Under each arm of a quadcopter a strip of light shows the pilot where the craft is at dusk. This part closes the arm's window and holds the lamp behind it.

Work from the lamp's axis, x outward along the arm, z from the floor. The window is a slot with round ends, 4.6 mm wide, its end centres at x 0 and 11.1, in a floor from z 68 to 68.75. The lamp is a 3 mm LED, pointing down at x 0, with its tip at z 69.9 and its 3.8 mm flange at z 74.1 to 75.1.

At x −8.2 two shell bosses, 3.1 mm and more across, face each other at z 73 and 74.1 with a 1.4 mm screw through both. Motor leads pass overhead. The part goes in from above before the shells close. It sees grass, damp and 1 m falls. Four per craft make 400,000 a year.

The part has to be clear and survive falls, so it is injection moulded in clear PC, in one piece with its lamp holder.

A bar with round ends, 4.4 mm wide, fills the window flush with the arm. Above the floor a flange, 0.5 mm wider all round and 1.1 mm thick, lies over the window's edge and covers the gap. The lamp stands at one end, and the 1.9 mm thick bar leads some of its light outward.

A tube of 5.6 mm rises round the lamp. Its 3.15 mm bore centres the LED, which is glued, and the LED's flange rests on top. From the tube an ear, 1.1 mm thick, reaches inboard to the bosses, with a 1.6 mm hole. It fills the gap between them, so the existing screw holds the lens and no fastener is added.

The model, in build123d:

```python
"""Light lens. Lies in a window under an arm, holds its lamp, and has an ear under the arm's root screw."""

import math
from build123d import *

CLEAR_D = 1.6
WALL = 0.75
ARM_FLOOR_Z = 68
ROOT_SCREW_U = 58.5
EAR_Z, EAR_T = 73, 1.1  # the ear is clamped here between the shells' bosses
LENS_U, LENS_W, LENS_FLANGE = (66.7, 77.8), 4.4, 0.5
LED_D = 3


def tan(degrees):
    return math.tan(math.radians(degrees))


def polar(radius, degrees, z=0):
    return Vector(radius * math.cos(math.radians(degrees)), radius * math.sin(math.radians(degrees)), z)


def post(d, z0, z1, draft=0.6):
    """A round post or core pin, d across at its free end z1 and wider at its root z0."""
    root = d / 2 + abs(z1 - z0) * tan(draft)
    plane = Plane((0, 0, z0), x_dir=polar(1, 37), z_dir=(0, 0, z1 - z0))
    return Solid.make_cone(root, d / 2, abs(z1 - z0), plane) if draft else Solid.make_cylinder(d / 2, abs(z1 - z0), plane)


floor, length = ARM_FLOOR_Z + WALL, LENS_U[1] - LENS_U[0]
with BuildPart() as lens:
    with BuildSketch(Plane((length / 2, 0, ARM_FLOOR_Z))):
        SlotCenterToCenter(length, LENS_W)
    extrude(amount=WALL + 0.05)
    with BuildSketch(Plane((length / 2, 0, floor + 0.05))):
        SlotCenterToCenter(length, LENS_W + 2 * LENS_FLANGE)
    extrude(amount=EAR_T)
    for lean, z in ((0, floor + 0.05), (0.1, EAR_Z + EAR_T)):  # the tube leans toward the ear, which gives both sides their draft
        with BuildSketch(Plane((-lean, 0, z))):
            Circle(LENS_W / 2 + LENS_FLANGE + 0.1 - lean / 2)
    loft()
    ear = ROOT_SCREW_U - LENS_U[0]
    with BuildSketch(Plane((ear / 2, 0, EAR_Z))):
        SlotCenterToCenter(-ear, CLEAR_D + 2 * EAR_T + 0.2)
        with Locations((ear / 2, 0)):
            Circle(CLEAR_D / 2, mode=Mode.SUBTRACT)
    extrude(amount=EAR_T)
    add(post(LED_D + 0.15, EAR_Z + 2, floor + 0.7), mode=Mode.SUBTRACT)

result = lens.part
```
